This cover closes a face shield's girth adjuster on the side that lies against the neck, so it must be smooth there and show no metal. Taking the centre of the straps' curve as datum and x along the adjuster's axis, two overlapping straps 27 mm wide fill 73.4 to 76.6 mm radius, a toothed ring, 30 mm across, that the cover must keep in place begins at x = 76.8 mm, and a pinion with a 3.5 mm bore turns on the axis from x = 73.3 mm. The outer case is 34 mm high outside, with 1.6 mm walls, and reaches 26° round the curve on each side of the axis, and its lugs rest at x = 81 mm, 20.2 mm above and below the axis, where 2.2 x 8 mm thread-forming screws enter to x = 75 mm; an optional neck pad hangs from the lower edge, and 100,000 covers a year are needed.

I mould the cover in polycarbonate, for a stiff floor and firm threads. The floor is 1.6 mm thick and curved, and its hollow side at 71.6 mm radius lies on the neck. Sharp edges would chafe there, so the floor, the tabs and the bosses' feet have a 0.5 mm radius on the neck's side.

Two flanges stand on the floor, 0.2 mm from the straps' edges. They guide the straps and end 0.1 mm short of the ring, so they also hold the ring in the case. Between them a 3.2 mm axle carries the pinion.

Two 5.6 mm bosses on short tabs reach up to the case's lugs. Their pilot holes are 1.9 mm, 0.86 of the screw, because polycarbonate cracks if a screw spreads it too far. The holes are blind. They end 1.5 mm short of the neck's side, so no metal comes through.

A small half-ring hook below holds the neck pad. It stays behind the hollow face and does not press on the skin. It opens toward the neck, because away from the neck the adjuster's axis slopes 25° down in wear, and a hanging pad would slide off a hook that opened that way. Its lower arm runs on 2 mm past the half-ring, to x = 73.5 mm, so the pad has a slope to climb before it can come off. The arm's end faces the skin, 1.9 mm behind the hollow face, so its edges have the 0.5 mm radius too.

The part in CadQuery (millimetres):

```python
"""Ratchet cover. The curved floor that lies on the neck; its two flanges guide the straps and keep the detent ring in."""

import cadquery as cq

DRAFT = 0.6
PLAY = 0.2
STRAP_T = 1.5
NAPE_R, STRAP_W = 75, 27
INNER_R, OUTER_R = NAPE_R - PLAY / 2 - STRAP_T, NAPE_R + PLAY / 2  # hollow faces of the two straps
CASE_SPAN = 26
CASE_H = 34
CASE_WALL = 1.6
FLOOR_R, ROOF_R = INNER_R - PLAY, OUTER_R + STRAP_T + PLAY  # the straps' channel
COVER_R = FLOOR_R - CASE_WALL
SCREW_Z, SCREW_SEAT, LUG_D, LUG_T, LUG_FOOT = 20.2, 83, 5.6, 2, COVER_R + PLAY / 2
COVER_PILOT_D = 1.9  # 0.86 of the screw, so that the polycarbonate does not crack
HOOK_X, HOOK_Z, HOOK_D, HOOK_T, HOOK_W = 75.5, -23.5, 5, 1.2, 4
HOOK_ARM = 2  # the hook's lower arm runs on so far toward the neck
AXLE_D = 3.2
EDGE_R = 0.5  # on all edges that face the neck, so that they do not chafe

guide, wall, crest = STRAP_W / 2 + PLAY, CASE_H / 2 - CASE_WALL - PLAY, ROOF_R - PLAY / 2
half = [(FLOOR_R, guide), (crest, guide + PLAY / 2), (crest, wall - PLAY), (FLOOR_R, wall),
        (FLOOR_R, CASE_H / 2 - PLAY / 2), (COVER_R, CASE_H / 2)]
cover = (
    cq.Workplane("XZ")
    .polyline(half + [(r, -z) for r, z in reversed(half)])
    .close()
    .revolve(2 * CASE_SPAN, (0, 0, 0), (0, 1, 0))
    .rotate((0, 0, 0), (0, 0, 1), -CASE_SPAN)
    .edges("<X or >Z or <Z")  # the four edges of the hollow face
    .fillet(EDGE_R)
)

# Screw bosses on two tabs, and the pinion's axle
screws = [(0, -SCREW_Z), (0, SCREW_Z)]
tabs = (
    cq.Workplane("YZ", origin=(LUG_FOOT + PLAY / 2, 0, 0))  # a little behind the bosses' feet, so that the rounded edges cross cleanly
    .rect(LUG_D - 4 * PLAY, 2 * SCREW_Z)
    .extrude(FLOOR_R - PLAY - LUG_FOOT)
    .edges("|Z and <X")
    .fillet(EDGE_R)
)
bosses = (
    cq.Workplane("YZ", origin=(LUG_FOOT, 0, 0))
    .pushPoints(screws)
    .circle(LUG_D / 2)
    .extrude(SCREW_SEAT - LUG_T - LUG_FOOT, taper=DRAFT)
    .edges("<X")
    .fillet(EDGE_R)
)
axle = (
    cq.Workplane("YZ", origin=(FLOOR_R - PLAY, 0, 0))
    .circle(AXLE_D / 2)
    .extrude(ROOF_R - FLOOR_R, taper=DRAFT)
)

# Hook for a neck pad: it opens toward the neck, which is upward in wear
inner, outer = HOOK_D / 2 - HOOK_T, HOOK_D / 2
hook = (
    cq.Workplane("XZ", origin=(HOOK_X, HOOK_W / 2, HOOK_Z))
    .moveTo(0, outer)
    .threePointArc((outer, 0), (0, -outer))
    .lineTo(-HOOK_ARM, -outer)
    .lineTo(-HOOK_ARM, -inner)
    .lineTo(0, -inner)
    .threePointArc((inner, 0), (0, inner))
    .close()
    .extrude(HOOK_W)
    .edges("<X")  # the end of the lower arm
    .fillet(EDGE_R)
)

pilots = (
    cq.Workplane("YZ", origin=(SCREW_SEAT, 0, 0))
    .pushPoints(screws)
    .circle(COVER_PILOT_D / 2)
    .extrude(FLOOR_R - SCREW_SEAT)
)

result = cover.union(tabs).union(bosses).union(axle).union(hook).cut(pilots)
```
